- Closes the hole under a spinning gear wheel in each pod of a toy quadcopter, against fingers, hair and carpet. Cooling air for the motor must still get in.
- Goes on by hand from below, without tools or loose parts.
- Datum: wheel axis, with z 0 at the lower face of the pod's collar, z up.
- Collar: 22 mm outside, 19 mm bore, 2.0 mm high, its bore flared to about 19.9 mm at the lower edge. Above it the pod is open.
- Wheel: hub ends at z 2.0 on the axis; the toothed disc, radius 12.4, starts at z 3.9. The pinion ends at z 3.3, 14.2 mm off the axis.
- In flight it carries only its own weight and vibration.
- 400,000 a year.

No tools and no loose parts means a snap fit, and the collar offers a ledge for one. The cover is a shallow ABS cup, injection moulded, 18.8 mm across where it enters the 19 mm bore.

Three barbs, 4 mm wide, reach 0.4 mm over the collar's top edge. Their ramps rise at about 24 degrees, and the collar's flare helps them in. The wall is short for a spring, so the slots beside each barb run on into the floor, which then bends as well. Three shoulders under the collar stop the cup, with 0.05 mm left for the barbs.

The barbs end at z 3.3, 0.6 mm below the toothed disc. The floor lies 4.2 mm under the wheel's hub. Four holes of 2.8 mm and the six slots let air through, and they are too small for a finger.

The part in build123d (millimetres):

```python
"""Gear cover, on the wheel's axis, z up. Here z 0 lies 13.3 above the collar's lower face, which is at COLLAR_LOW."""

import math
from build123d import *

WALL = 1.0
DRAFT = 0.75
COVER_R, COLLAR_R, COLLAR_LOW, COLLAR_HIGH, COVER_BOTTOM, COVER_FLOOR = 9.5, 11, -13.3, -11.3, -16.6, -15.5
BARB, BARB_W, BARB_H, BARB_LAND, COVER_SLIT = 0.4, 4, 1.25, 0.25, 1.1


def lean(height, draft=DRAFT):
    return abs(height) * math.tan(math.radians(draft))


def pad(length, width, tip, root, corner=0, draft=DRAFT):
    """A rib, pad or pocket: length x width at its tip, and growing toward its root."""
    grow = lean(root - tip, draft)
    with BuildPart() as block:
        with BuildSketch(Plane((0, 0, root), x_dir=(1, 0, 0), z_dir=(0, 0, tip - root))):
            if 2 * corner >= width:
                SlotOverall(length + 2 * grow, width + 2 * grow)
            elif corner:
                RectangleRounded(length + 2 * grow, width + 2 * grow, corner + grow)
            else:
                Rectangle(length + 2 * grow, width + 2 * grow)
        extrude(amount=abs(root - tip), taper=draft)
    return block.part


r, catch = COVER_R - 0.1, COLLAR_HIGH + 0.05
with BuildPart() as cover:
    with BuildSketch(Plane.XZ) as wall:
        Polygon((0, COVER_BOTTOM), (r - 0.1, COVER_BOTTOM), (r, catch), (r - WALL, catch), (r - WALL - 0.2, COVER_FLOOR), (0, COVER_FLOOR), align=None)
        fillet(wall.vertices().group_by(Axis.Y)[1].sort_by(Axis.X)[-1], 0.5)
        fillet(wall.vertices().group_by(Axis.Y)[0].sort_by(Axis.X)[-1], 1.5)
    revolve(axis=Axis.Z)
    with BuildSketch(Plane.XZ):
        Polygon((r - WALL, catch), (COVER_R + BARB, catch), (COVER_R + BARB, catch + BARB_LAND), (r + 0.05, catch + BARB_H), (r - WALL + 0.03, catch + BARB_H), align=None)
    barb_angle = math.degrees(BARB_W / r)
    barb = revolve(axis=Axis.Z, revolution_arc=barb_angle, mode=Mode.PRIVATE)
    with BuildSketch(Plane.XZ):
        Polygon((r - 0.5, COLLAR_LOW - WALL), (COLLAR_R - 0.3, COLLAR_LOW - WALL), (COLLAR_R - 0.3, COLLAR_LOW), (r - 0.5, COLLAR_LOW), align=None)
    shoulder = revolve(axis=Axis.Z, revolution_arc=60, mode=Mode.PRIVATE)
    with PolarLocations(0, 3):
        add([Rot(0, 0, -barb_angle / 2) * barb, Rot(0, 0, 30) * shoulder])
    with Locations(*[Rot(0, 0, 120 * k) * Pos(r - 1.3, side * (BARB_W + COVER_SLIT) / 2) for k in range(3) for side in (1, -1)]):
        add(pad(6, COVER_SLIT, COVER_BOTTOM - 0.1, catch + 2, COVER_SLIT), mode=Mode.SUBTRACT)  # the snap tongues run on into the floor
    with Locations((0, 0, COVER_BOTTOM)):
        Cylinder(1.4, 3, mode=Mode.SUBTRACT)
        with PolarLocations(6.2, 3, 60):
            Cylinder(1.4, 3, mode=Mode.SUBTRACT)

result = cover.part
```
